The front half of a robot gripper's body meets the back half on a plane through the tool axis. Points are (across from the axis, down from the flange), in mm. M3 screws come from behind at (±37.5, 12) and (±44, 40), the lower two through Ø5 hollow dowels. At the top the halves hold a Ø61.96 neck from 5 to 13, with Ø66 lugs down to 15.5 that enter at the sides and lock front and back after a quarter turn. Bushes of Ø6 × 6 at (±35, 59) and (±20, 74) carry finger links, 14 thick and centred on the joint plane, that swing out below; each bush takes up to 130 N. Inside is a Ø32 motor from 16 to 46, and under it a worm frame, 22 wide, that reaches down to 95.5 and at most 16 in front of the plane. A cable's grommet sits in a Ø8 hole in the side wall at (+48.6, 25), half in each body half. A camera holder screws on in front, 24 mm from the plane, with M3 at (±43, 55) and (±43, 80). Quantity: 1,000 a year.

A thousand hollow shells a year, with bosses inside and precise bores, suit gravity die casting in A356. The walls are 3 mm with 3° of draft, 1° at the top, and nothing is undercut from the joint plane, so a plain core forms the room and the links' slots. The slots' end faces, 7.8 mm deep, have 2° of draft and so open by 0.27 mm toward the joint plane: straight, they would drag along the core over their whole depth. Joint face, pads and pivot bores are then machined in one set-up, which keeps the four pivots true to each other.

The shell is 36 mm deep at the top, because the lugs' groove reaches 33.3; about 2 mm remains behind it at the thinnest. Below, it slopes back to 24 mm, which clears the motor and gives the camera holder its flat face.

The bush pads stand 7.2 mm from the joint plane, 0.2 off the links. One hollow dowel enters a hole, the other a slot along the line between them, so small errors in their spacing don't jam the halves. The screw bosses flare into the side walls.

CAD program (build123d, mm):

```python
"""Gripper front. The origin is where the tool axis meets the flange; x points forward from the joint plane, y across and z up, so depths below the flange are negative z."""

import math
from types import SimpleNamespace as Sizes
from build123d import *

SLIP = 0.04
DOWEL_PLAY, DOWEL_TRAVEL = 0.02, 1  # where a pilot or a first dowel centres a piece, the dowel that clocks it enters a slot: this much wider, and longer toward that centre
PITCH = {2: 0.4, 2.5: 0.45, 3: 0.5, 4: 0.7, 5: 0.8, 6: 1, 12: 1, 20: 1}
CLEAR = {2: 2.4, 2.5: 2.9, 3: 3.4, 4: 4.5, 5: 5.5, 6: 6.6}
CAP_HEAD = {2: 3.8, 2.5: 4.5, 3: 5.5, 4: 7, 5: 8.5, 6: 10}
SUNK_HEAD = {2: 4.48, 2.5: 5.6, 3: 6.72, 4: 8.96, 5: 11.2}
SCREWS_A_RING = 6
ADAPTER_T = 5
ADAPTER_BOSS_D, ADAPTER_H, ADAPTER_COLLAR, COLLAR_GROOVE, ADAPTER_SCREW = 62, 15.5, (66, 13), (66.6, 3), (8, 9.5)
GROOVE_TOP = SLIP - ADAPTER_COLLAR[1]
LUG_SPAN = 60
BAYONET_TURN = 90
GAP_CUTTER = 12
CASE_LEAD_IN = 1
LOCK_PIN = (5, 12)
GAP_PATH_R = (COLLAR_GROOVE[0] - GAP_CUTTER) / 2
CRANK_PIVOT = (35, 59)
LINK_PIVOT = (20, 74)
BUSH_D = 6
BUSH_L = 6
FRAME_BACK = 20
CASE = ((44, ADAPTER_T, 7), (52, 44, 60), (52, 84, 25), (42, 101, 8))  # corners of one side, with their radii
CASE_TOP_T, CASE_T, CASE_SLOPE_Z, CASE_WALL, CASE_DRAFT, CASE_EDGE = 36, 24, (15, 38), 3, 3, 3
CASE_SCREWS, CASE_GRIP, CASE_SLOT, FRAME_SCREWS = ((37.5, 12), (44, 40)), 18, (7, 51, 7.2), (60, 80)
CASE_LEDGE = 14
CASE_SLOT_DRAFT = 2
CASE_DOWEL_D = 5
CASE_DOWEL_DEEP = 3.7
GRIP_BOARD_Z = 30
GRIP_BOARD_X = -19.5
GRIP_BOARD_SCREW = 31
HOLDER_SCREWS = ((43, 55), (43, 80))
GROMMET_D = 8
GROMMET_AT = Plane((0, 48.6, -25), z_dir=(0, 39, 7)).location


def polar(r, angle, z=0):
    return Vector(r * math.cos(math.radians(angle)), r * math.sin(math.radians(angle)), z)


def ring_turns(count=SCREWS_A_RING, first=0):
    return [first + 360 * k / count for k in range(count)]


def chamfered(profile):
    """Corners (diameter, z) of a turned section; a third number chamfers that corner."""
    corners, out = [Vector(c[0] / 2, c[1]) for c in profile], []
    for k, (corner, p) in enumerate(zip(profile, corners)):
        out += [p + (corners[n % len(corners)] - p).normalized() * corner[2] for n in (k - 1, k + 1)] if len(corner) > 2 else [p]
    return [(p.X, p.Y) for p in out]


def half_section(profile):
    return Face(Wire.make_polygon([(r, 0, z) for r, z in chamfered(profile)]))


def outline(corners, plane=Plane.XY):
    """A face through corners (x, y); a third number rounds that corner."""
    points, runs = [Vector(c[0], c[1]) for c in corners], []
    for k, (corner, p) in enumerate(zip(corners, points)):
        runs.append(rounded(points[k - 1], p, points[(k + 1) % len(points)], corner[2]) if len(corner) > 2 else (p,))
    edges = []
    for run, after in zip(runs, runs[1:] + runs[:1]):
        edges += [Edge.make_three_point_arc(*run)] if len(run) > 1 else []
        edges += [Edge.make_line(run[-1], after[0])] if (run[-1] - after[0]).length > 1e-6 else []
    return plane * Face(Wire(edges))


def rounded(before, corner, after, radius):
    """Start, middle and end of the arc that rounds a corner."""
    a, b = (before - corner).normalized(), (after - corner).normalized()
    half = math.radians(a.get_angle(b)) / 2
    return corner + a * radius / math.tan(half), corner + (a + b).normalized() * (radius / math.sin(half) - radius), corner + b * radius / math.tan(half)


def rod(start, end, d):
    return Solid.make_cylinder(d / 2, (Vector(end) - Vector(start)).length, Plane(start, z_dir=Vector(end) - Vector(start)))


def hole(at, way, d, depth, tap=None, tap_depth=0, sink=None, head=None, ream=False):
    """A drilled hole; depth is to the drill's shoulder, sink a countersink's diameter, head a counterbore's diameter and depth."""
    return Sizes(at=Vector(at), way=Vector(way).normalized(), d=d, depth=depth, tap=tap, tap_depth=tap_depth, sink=sink, head=head, ream=ream)


def tapped(at, way, size, depth):
    return hole(at, way, round(size - PITCH[size], 2), depth + 2 * PITCH[size], tap=size, tap_depth=depth)


def countersunk(at, way, size, depth, sunk=0):
    return hole(at, way, CLEAR[size], depth, sink=SUNK_HEAD[size] + 2 * sunk)


def counterbored(at, way, size, depth, head_depth):
    return hole(at, way, CLEAR[size], depth, head=(math.ceil(2 * CAP_HEAD[size] + 0.9) / 2, head_depth))


def drilled(holes):
    """The solids that a list of holes takes away."""
    cutters = []
    for h in holes:
        mouth = h.tap or h.d
        wall = [(h.sink + 1, -0.5), (mouth, (h.sink - mouth) / 2)] if h.sink else [(h.head[0], -0.5), h.head, (mouth, h.head[1])] if h.head else [(mouth, -0.5)]
        wall += [(mouth, h.tap_depth), (h.d, h.tap_depth)] if h.tap else []
        section = half_section([(0, -0.5), *wall, (h.d, h.depth), (0, h.depth + 0.3 * h.d)])
        cutters.append(Plane(h.at, z_dir=h.way).location * Solid.revolve(section, 360, Axis.Z))
    return cutters


def dowel_slot(at, way, along, d, depth):
    """The mouth, way and depth of a slot for a dowel of diameter d."""
    with BuildSketch(Plane(at, x_dir=along, z_dir=way), mode=Mode.PRIVATE) as mouth:
        SlotCenterToCenter(DOWEL_TRAVEL, d + DOWEL_PLAY)
    return Sizes(mouth=mouth.sketch.face(), way=Vector(way), depth=depth)


def slotted(slot):
    """The solid that a dowel's slot takes away."""
    return Solid.extrude(slot.mouth, slot.way * slot.depth)


DOWN = Vector(0, 0, -1)


def bayonet_slots(r, span, width):
    """Two slots along a circle, one on each side."""
    with BuildSketch() as slots:
        for turn in ring_turns(2, BAYONET_TURN):
            SlotArc(Edge.make_three_point_arc(*(polar(r, turn + side * span / 2) for side in (-1, 0, 1))), width)
    return slots.sketch


def case_block(way, wall, stock=0):
    """The outside of a body half (way: 1 in front, -1 behind) or, with wall, the room in it."""
    def section(x):
        inset = wall + x * math.tan(math.radians(CASE_DRAFT))
        side = [(y - inset, -z - (wall + x / 60) * (k == 0) + inset * (k == 3), max(r - inset, 1.5)) for k, (y, z, r) in enumerate(CASE)]
        return outline(side + [(-y, z, r) for y, z, r in side[::-1]], Plane.YZ.offset(way * x))
    top, low = way * (CASE_TOP_T - wall), way * (CASE_T - wall)
    flank = outline([(-way * 5, 0), (top, 0), (top, wall / 4 - CASE_SLOPE_Z[0], 12 - wall), (low, wall / 4 - CASE_SLOPE_Z[1], 4 + wall), (low, -110), (-way * 5, -110)], Plane.XZ)
    with BuildPart() as block:
        loft([section(-stock), section(CASE_TOP_T + 1)], ruled=True)
        extrude(flank, amount=60, both=True, mode=Mode.INTERSECT)
        if not wall:
            crest = [f for f in block.faces() if f.normal_at().X * way > 0.5]
            edges = [e for f in crest for e in f.edges()]
            fillet([e for e in edges if edges.count(e) == 1], CASE_EDGE)
    return block.part


def both_sides(spots):
    return [(side * y, -z) for y, z in spots for side in (-1, 1)]


def case_posts(way, stock=0):
    """Bosses and pads inside a body half"""
    def post(y, z, d, top, root):
        return Solid.make_cone(d / 2, d / 2 + (root - top) / 28, root - top, Plane((way * top, y, z), z_dir=(way, 0, 0)))

    def buttress(y, z, d, top, root, flare):
        out, flare = math.copysign(1, y), math.radians(flare)
        noses = [(x, r, r / math.sin(flare)) for x, r in ((top, d / 2), (root, d / 2 + (root - top) / 28))]
        return Solid.make_loft([outline([(y - out * nose, z, r), *((y + out * 12, z + side * (nose + 12) * math.tan(flare)) for side in (-1, 1))], Plane.YZ.offset(way * x)).outer_wire()
                                for x, r, nose in noses])
    floor = CASE_T - 1
    posts = [post(y, z, 11, CASE_SLOT[2] - stock, floor) for y, z in both_sides((CRANK_PIVOT, LINK_PIVOT))]
    posts += [buttress(y, z, 9, -stock, CASE_TOP_T, 18) for y, z in both_sides(CASE_SCREWS)]
    if way > 0:
        return posts + [buttress(y, z, 8, CASE_T - 11, floor, 6) for y, z in both_sides(HOLDER_SCREWS)]
    posts += [post(0, -z, 12, FRAME_BACK - stock, floor) for z in FRAME_SCREWS]
    return posts + [post(y, z, 6.5, -GRIP_BOARD_X, CASE_TOP_T) for y, z in both_sides([(GRIP_BOARD_SCREW, GRIP_BOARD_Z)])]


def case_room(way, stock=0):
    """All that the die's core takes out of a body half: the room, and the slots that the links swing in."""
    near, top, depth = CASE_SLOT

    def slot(side, x):
        """A section of a slot; its end faces have draft, and it has its nominal size in the joint plane."""
        inset = x * math.tan(math.radians(CASE_SLOT_DRAFT))
        return outline([(side * (near + inset), -top - inset, 2), (side * 70, -top - inset), (side * 70, -110), (side * (near + inset), -110)], Plane.YZ.offset(way * x))
    ledge = outline([(-way * 9, 0), (way * 45, 0), (way * 45, -CASE_LEDGE - 1), (-way * 9, -CASE_LEDGE + 0.2)], Plane.XZ)
    with BuildPart() as room:
        add(case_block(way, CASE_WALL, stock + 1))
        extrude(ledge, amount=60, both=True, mode=Mode.SUBTRACT)
        for side in (-1, 1):
            loft([slot(side, depth + 0.6), slot(side, -2.4)], ruled=True)
        add(case_posts(way, stock), mode=Mode.SUBTRACT)
    return room.part


def case_holes(way):
    out, back = Vector(way, 0, 0), Vector(-way, 0, 0)
    holes = [hole((way * CASE_SLOT[2], y, z), out, BUSH_D, BUSH_L + 2, ream=True) for y, z in both_sides((CRANK_PIVOT, LINK_PIVOT))]
    holes += [hole((0, y, z), out, CASE_DOWEL_D, CASE_DOWEL_DEEP, ream=True) for y, z in both_sides(CASE_SCREWS[1:]) if way < 0 or y < 0]
    if way > 0:
        return holes + [tapped((0, y, z), out, 3, 13) for y, z in both_sides(CASE_SCREWS)] + [tapped((CASE_T, y, z), back, 3, 7.5) for y, z in both_sides(HOLDER_SCREWS)]
    holes += [counterbored((-CASE_TOP_T, y, z), back, 3, CASE_TOP_T + 1, CASE_TOP_T - CASE_GRIP) for y, z in both_sides(CASE_SCREWS)]
    holes += [countersunk((-CASE_T, 0, -z), back, 3, 5) for z in FRAME_SCREWS] + [counterbored((-CASE_TOP_T, y, z), back, 4, 8, 1) for y, z in both_sides([ADAPTER_SCREW])]
    holes.append(hole((-CASE_TOP_T, 0, -ADAPTER_SCREW[1]), back, LOCK_PIN[0], 7, ream=True))
    return holes + [tapped((GRIP_BOARD_X, y, z), out, 2.5, 5.2) for y, z in both_sides([(GRIP_BOARD_SCREW, GRIP_BOARD_Z)])]


def case_slot():
    """In the front half, for the second hollow dowel"""
    y, z = CASE_SCREWS[1]
    return dowel_slot((0, y, -z), (1, 0, 0), (0, 1, 0), CASE_DOWEL_D, CASE_DOWEL_DEEP)


way = 1

mouth = ADAPTER_T + CASE_LEAD_IN
with BuildPart() as half:
    add(case_block(way, 0))
    add(case_room(way), mode=Mode.SUBTRACT)
    add(rod((0, 0, 0), (0, 0, -ADAPTER_H), ADAPTER_BOSS_D), mode=Mode.SUBTRACT)
    add(rod((0, 0, GROOVE_TOP), (0, 0, GROOVE_TOP - COLLAR_GROOVE[1]), COLLAR_GROOVE[0]), mode=Mode.SUBTRACT)
    extrude(bayonet_slots(GAP_PATH_R, LUG_SPAN, GAP_CUTTER), amount=ADAPTER_H, dir=DOWN, mode=Mode.SUBTRACT)
    revolve(half_section([(0, 0), (ADAPTER_BOSS_D + 2 * mouth, 0), (ADAPTER_BOSS_D - 2, -mouth - 1), (0, -mouth - 1)]), Axis.Z, mode=Mode.SUBTRACT)
    add(GROMMET_AT * rod((0, 0, -6), (0, 0, 3), GROMMET_D), mode=Mode.SUBTRACT)
    add(drilled(case_holes(way)), mode=Mode.SUBTRACT)
    if way > 0:
        add(slotted(case_slot()), mode=Mode.SUBTRACT)

result = half.part
```
